- Two of these cross the rear of an open equipment bay, one on the floor and one under the top. They keep the bay from swaying sideways.
- The bay walls are 485 mm apart. Datum: the rail's middle. Each wall has two clamping pins, 48 mm above and below it, gripped 24 mm into the rail's end, and one 8 mm dowel between them that needs 19 mm. The pins are 7 mm thick; the cams that grip them are 14.8 mm across and 17 mm high.
- A flat bundle of cables, 110 x 20 mm, must pass between rail and floor, and likewise under the top.
- At least 250 mm of the bay's 607 mm height must stay open for warm air.
- Load: 46 N·m at each end when the cabinet is pushed.
- The pins can be locked only from behind.
- 4,000 a year.

Height is what makes the rail stiff against sway. At 150 mm finished, the further pin acts 122 mm from the rail's opposite edge, so 46 N·m pulls it with about 370 N. Two such rails still leave 306 mm of the bay open.

The rail is 25 mm plywood with black melamine, cut to 485 × 149 mm, with 1 mm of band to come on the free edge. Four cam bores, 15 mm across and 17.5 mm deep, open to the rear, where a screwdriver reaches them. Each end has three 8 mm holes, 19 mm deep.

The cable notch is cut in the edge that faces the floor or the top. It measures 129 × 26 mm, so that a 1 mm lining leaves 127 × 25 mm. Its corners have a 21 mm radius, which the router can cut and the band can follow. The notch lies mid-length, where sway bends the rail least.

The part in CadQuery (millimetres):

```python
"""Rear rail, as cut and before banding.

It lies flat: the origin is the middle of its rear face, x runs up or down the rail to the notched edge,
y along its length and z to the rear.
"""

import cadquery as cq

BOARD = 25
BAY_W = 485
BAND = 1
RAIL_H = 150
NOTCH_W, NOTCH_H, NOTCH_R = 127, 25, 20  # cable notches
SYSTEM = 32
CAM_SET = 24
RAIL_CAM_PLACES = (-1.5 * SYSTEM, 1.5 * SYSTEM)
RAIL_DOWEL_PLACES = (0,)
CAM_BORE = 15
CAM_DEPTH = 17.5
DOWEL_D = 8
EDGE_DEPTH = 19  # blind holes in edges
RAIL_CUT_H = RAIL_H - BAND
RAIL_NOTCH = (NOTCH_W + 2 * BAND, NOTCH_H + BAND, NOTCH_R + BAND)


def notch(width, height, radius):
    """A cable notch in an edge along y."""
    return cq.Sketch().rect(2 * height, width).vertices().fillet(radius)


def cam_board(width, length, cams, dowels):
    """A board below z = 0 with cam bores in its face and pin and dowel holes in both ends."""
    board = (
        cq.Workplane("XY")
        .rect(width, length)
        .extrude(-BOARD)
        .faces(">Z")
        .workplane(origin=(0, 0, 0))
        .pushPoints([(x, end * (length / 2 - CAM_SET)) for end in (-1, 1) for x in cams])
        .hole(CAM_BORE, CAM_DEPTH)
    )
    for end in ("<Y", ">Y"):
        board = (
            board.faces(end)
            .workplane(origin=(0, 0, -BOARD / 2))
            .pushPoints([(x, 0) for x in cams + dowels])
            .hole(DOWEL_D, EDGE_DEPTH)
        )
    return board


rail = (
    cam_board(RAIL_CUT_H, BAY_W, RAIL_CAM_PLACES, RAIL_DOWEL_PLACES)
    .faces(">Z")
    .workplane(origin=(RAIL_CUT_H / 2, 0, 0))
    .placeSketch(notch(*RAIL_NOTCH))
    .cutBlind(-BOARD)
)

result = rail
```
